A vacuum gripper hangs under a round extension on a robot. The gripper's lid is only 5 mm thick, and needs a piece between it and the extension that centres both and spreads the load.

The extension ends in a flat face 63 mm across, with a centring bore of 31.5 mm, 6 mm deep. It has four M6 threads, 14.5 mm deep, on a 50 mm circle, and between them four open screw pockets, 10.5 mm across, that should be covered. The lid has a 31.8 mm hole and four 6.6 mm holes on the same 50 mm circle. Four M6 x 30 screws come up through the lid; at least 12 mm of each must end in the extension.

Gripper and carton pull with 235 N and tilt with up to 15 N m when the robot stops. Keep it light, as it counts against the payload. 100 a year.

Where the tilt presses the thin lid up, it bends at the edge of what it bears on, so the coupler is wider than the extension: a disc of 84 mm against 63 mm. Where the load pulls the lid down, it hangs on the four screw heads, and the wider disc doesn't help. It also covers the four screw pockets.

The screws set the thickness. Of 30 mm, the lid takes 5 mm and a 12 mm disc the next 12, which leaves 13 mm in the extension. The tilt loads a screw with about 15,000 / 50 = 300 N, and the pull adds 59 N; M6 carries that easily.

A spigot of 31.46 mm, 4 mm high, stands on each side. The upper one enters the extension's bore, and the lower one ends inside the 5 mm lid. Both are turned on one axis, so the gripper hangs true. A 24 mm bore through the middle saves mass.

I turn it from 6061-T6 bar, drill four 6.6 mm holes and paint it black, with both spigots and the clamped faces round them masked: paint under a clamped face creeps, and the screws slacken.

The part in CadQuery (millimetres):

```python
"""Coupler."""

import cadquery as cq

LEAD_IN = 0.5
SLIP = 0.04
TOOL_PCD = 50
TOOL_PILOT = 31.5
COUPLER_D = 84
COUPLER_T = 12
CLEAR = {3: 3.4, 4: 4.5, 5: 5.5, 6: 6.6, 8: 9, 10: 11, 12: 13.5}

flange = (
    cq.Workplane("XY")
    .circle(COUPLER_D / 2)
    .extrude(-COUPLER_T)
    .edges("%CIRCLE")
    .chamfer(LEAD_IN)
    .faces(">Z")
    .workplane(origin=(0, 0, 0))
    .polarArray(TOOL_PCD / 2, 0, 360, 4)
    .hole(CLEAR[6])
)

pilot = (
    cq.Workplane("XY")
    .workplane(offset=-COUPLER_T - 4)
    .circle((TOOL_PILOT - SLIP) / 2)
    .extrude(COUPLER_T + 8)
)

coupler = (
    flange.union(pilot)
    .faces(">Z")
    .workplane(origin=(0, 0, 0))
    .hole(24)
    .faces("<Z or >Z")
    .edges()
    .chamfer(LEAD_IN)
)

result = coupler
```
